Keypad and safety key of a robot mower lie in a bay on its back, and need a cover that the owner opens by hand. Coordinates: x from the middle, y rearward from the rear axle, z above the lawn. The body's top is a cylinder of 178 mm radius about y = 0, z = 143, and the cover continues it. The bay is 171 mm wide at its narrowest. A fixed island with the stop button, 86 mm wide in front and 82 behind, runs from the front edge to y = 36 and must stay uncovered. The bay's front edge curves from y = -50 beside the island to y = -59 at the sides. A loose 4 mm hinge rod, 168 mm long, lies at y = 108, z = 272, held by ears whose outer faces are at x = ±60. The bay's floor is at z = 296 in front and 262 under the rod, and the key, at x = 64, y = 4, rises to 311. Opened by 90°, the cover leans on a lip of the back wall, which begins at y = 120 and rises to z = 274. Sun and rain; 3,000 a year.

Sun on a visible cover suggests ASA, which keeps its colour, and the forked outline suggests injection moulding. The plate is a 3 mm shell of the same 178 mm cylinder, 170.6 mm wide, so it sits in the bay with a narrow seam. It forks round the island and leaves the stop button free at all times. It clears the key by about 7 mm.

Two lugs just outside the bracket's ears snap over the hinge rod, so the lid needs no screws. Each has a 3.3 mm mouth and a seat for the 4 mm rod, with a slit above that lets the jaws spread by 0.35 mm a side. Over their 9 mm length this strains the plastic by about 2%. ASA bears that for fitting and the odd removal, not for daily use. Side cores form the jaws.

Two thin feet, at x = ±66, stand on the bay's floor and carry a hand that presses on the front. Open, the lid's curved outside leans on the lip.

An unbroken plate would give the fingers no hold: it lies flush with the body, in a seam of about 0.7 mm. So its outer edge at x = -85, away from the key, has a notch 22 mm long and 14 mm deep, from y = -32 to y = -10, where a fingertip finds about 20 mm of room under the plate.

The model, in FreeCAD:

```python
"""Lid."""

import math
import FreeCAD as App
import Part
from FreeCAD import Vector

WALL = 3
DRAFT = 1
REAR_PLAN = [(52, -53, 270), (108, -74, 8), (152, -74, 9), (152, 124, 9)]
BARREL_Z, BARREL_R = 143, 178
LID_X, LID_GAP, LID_RIM = 86, 0.6, 4.5
ISLAND_PLAN = [(43, -90, 0), (41, 36, 26)]
BAY_FLOOR = [(-90, 296), (42, 296), (92, 272), (96, 262), (140, 262)]
HINGE_Y = 108
HINGE_Z = 272
HINGE_X = 60
LID_END = 117


def lean(height, degrees=DRAFT):
    return height * math.tan(math.radians(degrees))


def both(half):
    """Points at +x and their mirror images."""
    return [*half, *[(-p[0], *p[1:]) for p in reversed(half)]]


def oblong(width, height, radius, x=0, y=0):
    return [(x + i * width / 2, y + j * height / 2, radius) for i, j in ((1, -1), (1, 1), (-1, 1), (-1, -1))]


def inset(corners, by):
    """The rounded polygon that runs so far inside another."""
    moved = []
    for a, b, c in zip(corners[-1:] + corners, corners, corners[1:] + corners[:1]):
        u = Vector(b[0] - a[0], b[1] - a[1], 0).normalize()
        v = Vector(c[0] - b[0], c[1] - b[1], 0).normalize()
        p = Vector(b[0], b[1], 0) + Vector(-u.y - v.y, u.x + v.x, 0) * (by / (1 + u.dot(v)))
        moved.append((p.x, p.y, b[2] and max(b[2] - math.copysign(1, u.cross(v).z) * by, 0.5)))
    return moved


def rounded(corners, z):
    """A wire at height z through corners (x, y, radius)."""
    ends, edges = [], []
    for a, b, c in zip(corners[-1:] + corners, corners, corners[1:] + corners[:1]):
        p, radius = Vector(b[0], b[1], z), b[2]
        if not radius:
            ends.append((p,))
            continue
        u = (Vector(a[0], a[1], z) - p).normalize()
        v = (Vector(c[0], c[1], z) - p).normalize()
        half = u.getAngle(v) / 2
        middle = p + (u + v).normalize() * (radius / math.sin(half) - radius)
        ends.append((p + u * (radius / math.tan(half)), middle, p + v * (radius / math.tan(half))))
    for here, there in zip(ends, ends[1:] + ends[:1]):
        if len(here) > 1:
            edges.append(Part.Arc(*here).toShape())
        edges.append(Part.makeLine(here[-1], there[0]))
    return Part.Wire(edges)


def drafted(corners, z0, z1, degrees=DRAFT, by=0):
    """A prism of this outline, less by, at z0; it narrows toward z1 by the draft."""
    wires = [rounded(inset(corners, by + lean(abs(z - z0), degrees)), z) for z in (z0, z1)]
    return Part.makeLoft(wires, True, True)


def barrel(by=0):
    shape = Part.makeCylinder(BARREL_R - by, 400)
    shape.Placement = App.Placement(Vector(-200, 0, BARREL_Z), App.Rotation(Vector(0, 1, 0), 90))
    return shape


def lid_plan(by, z0, z1):
    """The lid's bay seen from above, less by: between its seams, behind the front rim, round the stop button's island."""
    front = drafted(both([*REAR_PLAN[:2], (200, REAR_PLAN[2][1], 0), (200, 160, 0)]), z0, z1, 0, LID_RIM + lean(100) + by)
    bay = drafted(oblong(2 * LID_X, 300, 0), z0, z1, 0, by).common(front)
    return bay.cut(drafted(both(ISLAND_PLAN), z0, z1, 0, -by))


LUG_X = HINGE_X + 0.5
LUG_T = 5
HINGE_PIN = 4
HINGE_MOUTH = 3.3
NOTCH_L, NOTCH_DEPTH, NOTCH_Y = 22, 14, -21


def hinge_jaws():
    """The gap between the jaws that snap over the hinge pin: a lead-in, the pin's seat, and a slit that lets them spread"""
    half = [(HINGE_MOUTH / 2 + 1.2, -5), (HINGE_MOUTH / 2, -2), (HINGE_MOUTH / 2, 0), (1, 0), (1, 7)]
    points = [Vector(-120, HINGE_Y + y, HINGE_Z + z) for y, z in both(half)]
    gap = Part.Face(Part.makePolygon(points + points[:1])).extrude(Vector(240, 0, 0))
    seat = Part.makeCylinder((HINGE_PIN - 0.04) / 2, 240, Vector(-120, HINGE_Y, HINGE_Z), Vector(1, 0, 0))
    return gap.fuse(seat)


lid = lid_plan(LID_GAP + 0.1, 330, 260).common(barrel())
lid = lid.cut(barrel(WALL))
lid = lid.cut(Part.makeBox(200, 200 - LID_END, 130, Vector(-100, LID_END, 200)))
for side in (1, -1):  # hinge lugs, and feet that rest on the bay's floor
    lug = drafted(oblong(LUG_T - 0.9, 8.4, 0.5, side * (LUG_X + LUG_T / 2), HINGE_Y), HINGE_Z - 4, 300, -0.6)
    foot = drafted(oblong(1.8, 12, 0, side * 66, -42), BAY_FLOOR[0][1], 320, -0.6)
    lid = lid.fuse(lug.common(barrel(1)))
    lid = lid.fuse(foot.common(barrel(1))).removeSplitter()
lid = lid.cut(hinge_jaws())
notch = drafted(oblong(2 * NOTCH_DEPTH, NOTCH_L, 6, LID_GAP + 0.1 - LID_X, NOTCH_Y), BARREL_Z + BARREL_R, 300)
lid = lid.cut(notch)  # lets a fingertip under the plate

result = lid.removeSplitter()
Part.show(result)
```
